Design the core housing of a hobby servo that runs in spray; 50,000 a year. Datum: middle of the base, x towards the output, z up, in mm. Outline 40.5×20.3 at the top seam, z 25; cover seam z 3.6; inside it, on all sides but +x, the cover's lip rises 0.7, from 1.4 to 2.2 in from the outside. The roof's tongue, 38.8×18.6, presses a 0.6 sealing ring at z 23.3. Hanging from z 18.4: motor Ø16×15, pilot Ø4.6, at x −9.85; potentiometer 11 square×4.5, pilot Ø4, Ø3 shaft, at x 10, its 1.7 screw at x 2.85. The output bearing, 6 bore×2.5, stands at x 10, z 23.66, with 177 N across it. Ø1.6 gear pins: x −0.85, foot z 18.6; x −9.85, foot z 23.1, inside a gear's Ø7 hollow, ceiling z 26.76. A Ø15.4 wheel on the first meets the motor pinion at z 20 to 21. Board top z 3.4, slots at x 7, y ±7.15. Screws Ø1.7 at ±17.2, ±7.1. Lead notch 6.4×2.4, +x end, lower seam.

Motor, potentiometer, gear pins and bearing hang from or stand on one deck, 1.3 mm thick, so a single moulding sets the lower end of every axis. Glass-filled PBT keeps those centres when wet, and 50,000 a year pays for the mould. All rooms open up or down.

The bearing's boss is hollow for the potentiometer's shaft. At the deck, 177 N x 5.2 mm over 16.3 mm³ gives 56 MPa with its ribs ignored, about half of what the material bears.

The second pin stands right above the motor's shaft. A hood of 6.4 mm covers the pinion, carries that pin inside the gear's hollow, and is open on one side for the wheel.

Below the deck, a cradle 8 mm deep holds the motor for gluing, ribs key the potentiometer, and two ledges with pegs locate the board.

At the top, a 0.8 mm skirt surrounds a groove 0.45 mm deep, which squeezes the 0.6 mm ring by 25%. The screw holes are drafted both ways from z 16, where two core pins meet.

The model, in CadQuery:

```python
"""Middle case."""

from math import radians, sqrt, tan
import cadquery as cq

LENGTH = 40.5
WIDTH = 20.3
CORNER_R = 1.0
LOWER_SEAM_Z, UPPER_SEAM_Z = 3.6, 25.0
SEAM_BEVEL = 0.12
DRAFT = 0.5
TAPER = (UPPER_SEAM_Z - LOWER_SEAM_Z) * tan(radians(DRAFT))  # a side, between the seams
WALL = 1.3
LEAD_IN, BORE_LEAD_IN, INNER_R = 0.3, 0.15, 0.3
GROOVE_W = 0.8
GROOVE_DEPTH = 0.45
GROOVE_R = 1.1
RIM_INSET = 2.2  # the inside of the grooved upper rim
RIM_Z = 23.3
SKIRT_T = 0.8
LAND_W = 0.6
LIP_H = 0.7
LIP_INSET = LAND_W + GROOVE_W
LIP_PLAY = LIP_INSET - WALL
SCREW_X, SCREW_Y = 17.2, 7.1
CLEAR_D = 1.8
HOLE_WAIST_Z = 16.0
POST_R = 1.95
MESH_1 = dict(module=0.3, pinion=10, wheel=50, angle=20, shift=0.4, addendum=1.0)  # a stock hob cuts its pinion
# at stall one tooth takes 134 N, with 76 MPa at its root
MESH_4 = dict(module=0.7, pinion=8, wheel=23, angle=25, shift=0.28, addendum=0.9)
OUTPUT_X = 10.0
MIDDLE_X = OUTPUT_X - MESH_4["module"] * (MESH_4["pinion"] + MESH_4["wheel"]) / 2
MOTOR_X = MIDDLE_X - MESH_1["module"] * (MESH_1["pinion"] + MESH_1["wheel"]) / 2
FACE_1 = 1.0
FACE_2 = 1.9
GEAR_GAP = 0.4
END_PLAY = 0.18  # all that the gears on one pin can float: two wheels never come closer than 0.19
DECK_Z, DECK_T, THRUST_H, THRUST_D = 19.7, 1.3, 0.2, 3.6
UNDER_DECK_Z = DECK_Z - DECK_T
GEAR_1_Z = DECK_Z + THRUST_H + END_PLAY / 3
GEAR_2_Z = GEAR_1_Z + FACE_1 + GEAR_GAP
OUTPUT_Z = GEAR_2_Z + FACE_2 + GEAR_GAP
HOLLOW_H = 5.4
PIN_D, LONG_PIN_L, SHORT_PIN_L = 1.6, 16.5, 12.0
PIN_TOP_Z = 35.1
LONG_PIN_Z, SHORT_PIN_Z = PIN_TOP_Z - LONG_PIN_L, PIN_TOP_Z - SHORT_PIN_L
HOOD_D, HOOD_BORE, HOOD_CEILING_Z, HOOD_TOP_Z, HOOD_FRONT = 6.4, 4.66, 22.0, 23.4, 1.0
HOOD_BOSS_D = 3.6
HOOD_BOSS_FLAT = 1.45
RIB_T = 1.0
DECK_RIB_H = 2.5
BEARING_BORE, BEARING_W = 6.0, 2.5
RING_T = 0.5
BEARING_SLIP = 0.02  # each inner ring slides on, so that nothing is pressed through the balls
OUTPUT_FLOAT = 0.12  # under the lower bearing: the closed case doesn't clamp the bearings
MOTOR_L = 15.0
CRADLE_BORE, CRADLE_D, CRADLE_H, CRADLE_FRONT, CRADLE_R = 16.1, 18.3, 8.0, 5.3, 0.6
POT_W, POT_H, POT_PILOT_D, POT_PILOT_H, POT_PLAY = 11.0, 4.5, 4.0, 1.5, 0.1
POT_KEY_PITCH, POT_KEY_H, POT_BORE = 6.0, 2.5, 3.3
POT_SCREW_X, POT_BOSS_D, POT_PILOT_HOLE = 2.85, 3.6, 1.35
POT_BOSS_H = POT_H - 0.15  # short, so that the screw's head clamps the body
BOARD_T = 0.8
BOARD_TOP_Z = UNDER_DECK_Z - MOTOR_L
LEDGE_X, LEDGE_Y, LEDGE_FOOT = OUTPUT_X - POT_KEY_PITCH / 2, 5.9, 1.6  # two ledges bear on the board
PEG_Y = 7.15
PEG_D = 1.0
GROMMET_W = 6.4
GROMMET_H = 2.4
GROMMET_R = 0.8
GROMMET_X = LENGTH / 2 - TAPER - WALL / 2


def level(z, x=0.0):
    return cq.Workplane("XY", origin=(x, 0, z))


def outline(inset=0.0, radius=CORNER_R):
    """The case in plan, drawn in by inset."""
    return cq.Sketch().rect(LENGTH - 2 * inset, WIDTH - 2 * inset).vertices().fillet(radius)


def room(inset, post):
    """A room of the case in plan, with a post round each corner screw."""
    reach = 5.0
    return (
        cq.Sketch()
        .rect(LENGTH - 2 * inset, WIDTH - 2 * inset)
        .rarray(2 * (SCREW_X + reach), 2 * (SCREW_Y + reach), 2, 2)
        .rect(2 * (post + reach), 2 * (post + reach), mode="s")
        .reset()
        .vertices(cq.selectors.BoxSelector((-SCREW_X, -SCREW_Y, -1), (SCREW_X, SCREW_Y, 1)))
        .fillet(post)
    )


def pocket(plan, z, depth):
    """A drafted pocket from a plan at z, up (depth > 0) or down, rounded at its floor."""
    solid = level(z).placeSketch(plan).extrude(depth, taper=DRAFT)
    return solid.faces(">Z" if depth > 0 else "<Z").edges().fillet(INNER_R)


def turned(points, x=0.0):
    """A solid of revolution about an upright axis at x, from (radius, z) points."""
    return cq.Workplane("XZ").polyline([(x + r, z) for r, z in points]).close().revolve(360, (x, 0), (x, 1))


def bore(d, z, depth, x=0.0, lead_in=BORE_LEAD_IN):
    """A hole from z, up (depth > 0) or down, with a lead-in at its mouth."""
    step = lead_in if depth > 0 else -lead_in
    return turned([(0, z), (d / 2 + lead_in, z), (d / 2, z + step), (d / 2, z + depth), (0, z + depth)], x)


def flatted(d, flat, z, height, x):
    """A drafted round boss at x, cut back to a flat at the distance flat from its axis."""
    chord = sqrt((d / 2) ** 2 - flat**2)
    back = -d / 2 if flat > 0 else d / 2
    return (
        level(z, x)
        .moveTo(flat, -chord)
        .threePointArc((back, 0), (flat, chord))
        .close()
        .extrude(height, taper=DRAFT)
    )


cradle_chord = sqrt((CRADLE_D / 2) ** 2 - CRADLE_FRONT**2)
cradle = (
    level(UNDER_DECK_Z, MOTOR_X)
    .moveTo(CRADLE_FRONT, -cradle_chord)
    .threePointArc((CRADLE_D / 2, 0), (CRADLE_FRONT, cradle_chord))
    .lineTo(CRADLE_FRONT, WIDTH / 2)
    .lineTo(CRADLE_FRONT - LENGTH / 2, WIDTH / 2)
    .lineTo(CRADLE_FRONT - LENGTH / 2, -WIDTH / 2)
    .lineTo(CRADLE_FRONT, -WIDTH / 2)
    .close()
    .extrude(-CRADLE_H, taper=DRAFT)
    .intersect(level(LOWER_SEAM_Z).placeSketch(outline(WALL / 2)).extrude(UPPER_SEAM_Z))
)
cradle_z = UNDER_DECK_Z - CRADLE_H
motor_room = (
    turned(
        [
            (0, cradle_z),
            (CRADLE_BORE / 2 + CRADLE_H * tan(radians(DRAFT)), cradle_z),
            (CRADLE_BORE / 2, UNDER_DECK_Z),
            (0, UNDER_DECK_Z),
        ],
        MOTOR_X,
    )
    .faces(">Z")
    .edges()
    .fillet(CRADLE_R)
)
# for the lower bearing's inner ring, cut back where the first wheel passes
shoulder = flatted(
    BEARING_BORE + 2 * RING_T, -BEARING_BORE / 2 + RING_T, DECK_Z, OUTPUT_Z - OUTPUT_FLOAT - DECK_Z, OUTPUT_X
)

case = level(UPPER_SEAM_Z).placeSketch(outline()).extrude(LOWER_SEAM_Z - UPPER_SEAM_Z, taper=DRAFT)
case = case.faces("<Z").edges().chamfer(SEAM_BEVEL)

# upper rim: skirt with a lead-in for the tongue, seal groove, and the gear room inside the groove's inner wall
groove_h = RIM_Z - GROOVE_DEPTH - UPPER_SEAM_Z
groove = (
    level(UPPER_SEAM_Z)
    .placeSketch(outline(SKIRT_T, GROOVE_R + GROOVE_W))
    .extrude(groove_h, taper=DRAFT)
    .cut(level(UPPER_SEAM_Z).placeSketch(outline(SKIRT_T + GROOVE_W, GROOVE_R)).extrude(groove_h, taper=-DRAFT))
)
case = case.cut(groove).cut(
    level(UPPER_SEAM_Z).placeSketch(outline(SKIRT_T + GROOVE_W / 2, GROOVE_R)).extrude(RIM_Z - UPPER_SEAM_Z)
)
case = case.newObject(case.faces(">Z").val().innerWires()[0].Edges()).chamfer(LEAD_IN)
case = case.cut(pocket(room(RIM_INSET, POST_R), RIM_Z, DECK_Z - RIM_Z))

# room under the deck, and the notch for the grommet
case = case.cut(pocket(room(TAPER + WALL, POST_R), LOWER_SEAM_Z, UNDER_DECK_Z - LOWER_SEAM_Z))
case = case.cut(
    cq.Workplane("XY")
    .box(2 * WALL, GROMMET_W, GROMMET_H, centered=(True, True, False))
    .edges("|X and >Z")
    .fillet(GROMMET_R)
    .translate((GROMMET_X, 0, LOWER_SEAM_Z))
)

# motor cradle
case = case.union(cradle).cut(motor_room)

# ribs that key the potentiometer, ledges over the board with their pegs, and the boss for the potentiometer's screw
keys, foot_z = (LEDGE_X, LEDGE_X + POT_KEY_PITCH), LOWER_SEAM_Z + LIP_H + 2 * LIP_PLAY
for start, xs, depth in (((POT_W + POT_PLAY) / 2, keys, POT_KEY_H), (LEDGE_Y, keys[:1], UNDER_DECK_Z - foot_z)):
    span = WIDTH / 2 - WALL / 2 - start
    case = case.union(
        level(UNDER_DECK_Z)
        .pushPoints([(x, sy * (start + span / 2)) for x in xs for sy in (1, -1)])
        .rect(WALL, span)
        .extrude(-depth, taper=DRAFT)
    )
case = case.union(
    level(foot_z)
    .pushPoints([(LEDGE_X, sy * (PEG_Y + PEG_D / 2 - LEDGE_FOOT / 2)) for sy in (1, -1)])  # inside the cover's lip
    .rect(RIB_T, LEDGE_FOOT)
    .extrude(BOARD_TOP_Z - foot_z)
)
peg_z = BOARD_TOP_Z - BOARD_T
peg = turned([(0, peg_z), (PEG_D / 2 - 0.1, peg_z), (PEG_D / 2 - 0.02, BOARD_TOP_Z), (0, BOARD_TOP_Z)], LEDGE_X)
for sy in (1, -1):
    case = case.union(peg.translate((0, sy * PEG_Y, 0)))
pot_flat = OUTPUT_X - POT_SCREW_X - (POT_W + POT_PLAY) / 2
case = case.union(flatted(POT_BOSS_D, pot_flat, UNDER_DECK_Z, -POT_BOSS_H, POT_SCREW_X))
case = case.cut(bore(POT_PILOT_HOLE, UNDER_DECK_Z - POT_BOSS_H, POT_BOSS_H + 0.5, POT_SCREW_X))
rib_l = POT_SCREW_X - MIDDLE_X - POT_PILOT_HOLE
case = case.union(
    level(UNDER_DECK_Z, MIDDLE_X + rib_l / 2).rect(rib_l, 2 * RIB_T).extrude(-RIB_T, taper=2 * DRAFT)
)

# hollow boss for the lower bearing, braced by ribs
seat_r, top_z = (BEARING_BORE - BEARING_SLIP) / 2, OUTPUT_Z - OUTPUT_FLOAT + BEARING_W
case = case.union(
    turned([(0, DECK_Z), (seat_r, DECK_Z), (seat_r, top_z - LEAD_IN), (seat_r - LEAD_IN, top_z), (0, top_z)], OUTPUT_X)
)
case = case.union(shoulder)
rib_l = LENGTH / 2 - WALL - OUTPUT_X
case = case.union(level(DECK_Z, OUTPUT_X).rect(RIB_T, WIDTH - 2 * WALL).extrude(DECK_RIB_H, taper=2 * DRAFT))
case = case.union(level(DECK_Z, OUTPUT_X + rib_l / 2).rect(rib_l, RIB_T).extrude(DECK_RIB_H, taper=2 * DRAFT))
case = case.cut(
    turned([(0, UNDER_DECK_Z), (POT_BORE / 2 + 0.08, UNDER_DECK_Z), (POT_BORE / 2, top_z), (0, top_z)], OUTPUT_X)
)
case = case.cut(bore(POT_PILOT_D + POT_PLAY, UNDER_DECK_Z, POT_PILOT_H + POT_PLAY, OUTPUT_X, LEAD_IN))

# thrust pad of the middle pin, and the hood that is open towards the first gear
boss_z = GEAR_2_Z + HOLLOW_H - END_PLAY / 2
case = case.union(level(DECK_Z, MIDDLE_X).circle(THRUST_D / 2).extrude(THRUST_H))
case = case.union(flatted(HOOD_D, HOOD_FRONT, DECK_Z, HOOD_TOP_Z - DECK_Z, MOTOR_X))
case = case.union(flatted(HOOD_BOSS_D, HOOD_BOSS_FLAT, HOOD_CEILING_Z, boss_z - HOOD_CEILING_Z, MOTOR_X))
case = case.cut(
    turned(
        [
            (0, UNDER_DECK_Z),
            (HOOD_BORE / 2, UNDER_DECK_Z),
            (HOOD_BORE / 2 - 0.04, HOOD_CEILING_Z),
            (0, HOOD_CEILING_Z),
        ],
        MOTOR_X,
    )
)
case = case.cut(bore(PIN_D, DECK_Z + THRUST_H, LONG_PIN_Z - DECK_Z - THRUST_H, MIDDLE_X))
case = case.cut(bore(PIN_D, boss_z, SHORT_PIN_Z - boss_z, MOTOR_X))

# screw holes, drafted both ways from where their core pins meet
low, high = ((CLEAR_D / 2 + abs(z - HOLE_WAIST_Z) * tan(radians(DRAFT)), z) for z in (LOWER_SEAM_Z, RIM_Z))
screw_hole = turned([(0, LOWER_SEAM_Z), low, (CLEAR_D / 2, HOLE_WAIST_Z), high, (0, RIM_Z)])
for sx in (1, -1):
    for sy in (1, -1):
        case = case.cut(screw_hole.translate((sx * SCREW_X, sy * SCREW_Y, 0)))

result = case
```
